At each end of a cutting plotter's stand, one member ties the tops of two uprights and carries the table's two side rails. Measured from the middle of its top face, the uprights meet it from below at ±410 mm along its length, each 80 mm across it and 40 mm along it; the rails lie flat on top, each held by two M8 screws from above at ±545 mm along and ±20 mm across. In the worst case, with an operator leaning on the table, each rail presses down with 700 N. The stand is used indoors and rolled between sites, and 400 of these members are needed a year.

The rails load this member outside its uprights: 700 N acts 115 mm beyond the upright's face, or 80.5 N m. Rectangular steel tube, 80 × 30 × 2 mm, has a section modulus of about 4,480 mm³, so the stress there is 18 MPa. Its 80 mm width matches the uprights, which gives a straight weld on both sides.

The tube is sawn to 1,136 mm, which leaves 23 mm beyond the screw centres. A 2 mm wall holds less than two turns of an M8 thread. So each screw gets an 11 mm hole for a blind rivet nut, countersunk to 13 mm so that the nut's head lies flush and the rail sits flat. Sawing and a drilling jig need no dedicated forming tool.

The part in CadQuery (millimetres):

```python
"""Top bar. It runs along y; the origin is the middle of the tube, 15 below the middle of its top face."""

import cadquery as cq

RIVET_NUT = {6: (9, 11, 15), 8: (11, 13, 17)}  # body, countersunk head, length
TUBE_WALL, TUBE_R = 2, 3
FOOT_W = 80
FOOT_H = 30
TOP_BAR_L, TOP_BAR_BOLTS = 1136, 40
RIDGE_Y = 566
BOLT_U = -21


def rounded_bar(w, h, r):
    return cq.Workplane("XZ").rect(w, h).extrude(TOP_BAR_L / 2, both=True).edges("|Y").fillet(r)


bar = rounded_bar(FOOT_W, FOOT_H, TUBE_R).cut(
    rounded_bar(FOOT_W - 2 * TUBE_WALL, FOOT_H - 2 * TUBE_WALL, TUBE_R - TUBE_WALL)
)
bar = (
    bar.faces(">Z")
    .workplane(origin=(0, 0, FOOT_H / 2))
    .rarray(TOP_BAR_BOLTS, 2 * (RIDGE_Y + BOLT_U), 2, 2)
    .cskHole(RIVET_NUT[8][0], RIVET_NUT[8][1], 90, depth=TUBE_WALL)
)

result = bar
```
